Lenses make a tilting laser head front-heavy. A weight at the back of its shell has to pull the other way.

- Needed: at least 0.06 N m about the tilt axis, which lies 43 mm in front of the mounting face.
- Mounting: a round boss, 10 mm across at its face and 11.2 mm across 5 mm further back, with an M4 hole 9.5 mm deep.
- Free radius in the shell: 19 mm at 5 mm behind the boss's face, 28 mm level with it, 37 mm from 7 mm in front.
- It goes in from the front, between two bosses 46 mm apart.
- The laser's tail ends 12 mm in front of the face. Beside it a circuit board, reaching 22 mm from the centre, ends at 13 mm.
- The air may be damp; 200 a year.

The further back the metal lies, the less of it is needed, so the weight should fill the bowl of the shell. Steel packs enough into that room, and this grade turns fast. Zinc plating keeps it from rusting.

The outside follows the shell: a cone from 30 mm across at the back to a 64 mm rim. Two flats cut the width to 42 mm, which passes the 46 mm gap with 2 mm a side. The front is hollowed to 48 mm, 10 mm deep, so the laser's tail and the board end inside the cup. A 5 mm web remains for one countersunk M4 screw.

A 14 mm pocket in the back lets the weight reach 5 mm past the boss's face. The volume is about 22,200 mm³, or 0.174 kg, centred 39 mm behind the axis: 0.066 N m.

CAD program (CadQuery, mm):

```python
"""Counterweight."""

import cadquery as cq

CLEAR = {3: 3.4, 4: 4.5, 6: 6.6}  # clearance holes, by thread
LEAD_IN = 0.5
WEIGHT_D = 64
WEIGHT_W = 42
WEIGHT_WEB = 5
WEIGHT_SINK = 9.2
WEIGHT_CUP, WEIGHT_BACK, WEIGHT_POCKET, WEIGHT_CONE = (48, 10), (30, 5), 14, 11


def weight_outline():
    """(radius, z) of the counterweight, from its seat over the cone and the rim into the cup."""
    rim, back, top = WEIGHT_D / 2, -WEIGHT_BACK[1], WEIGHT_WEB + WEIGHT_CUP[1]
    return {
        "pocket": [(0, 0), (WEIGHT_POCKET / 2, 0), (WEIGHT_POCKET / 2, back)],
        "cone": [(WEIGHT_BACK[0] / 2, back), (rim, back + WEIGHT_CONE)],
        "rim": [(rim, top - LEAD_IN), (rim - LEAD_IN, top)],
        "cup": [(WEIGHT_CUP[0] / 2, top), (WEIGHT_CUP[0] / 2, WEIGHT_WEB), (0, WEIGHT_WEB)]}


weight = (
    cq.Workplane("XZ")
    .polyline([corner for run in weight_outline().values() for corner in run])
    .close()
    .revolve(360, (0, 0, 0), (0, 1, 0))
    .intersect(cq.Workplane("XY").box(WEIGHT_W, 2 * WEIGHT_D, 2 * WEIGHT_D))  # it passes between the trunnions' bosses
    .copyWorkplane(cq.Workplane("XY", origin=(0, 0, WEIGHT_WEB)))
    .pushPoints([(0, 0)])
    .cskHole(CLEAR[4], WEIGHT_SINK, 90)
)

result = weight
```
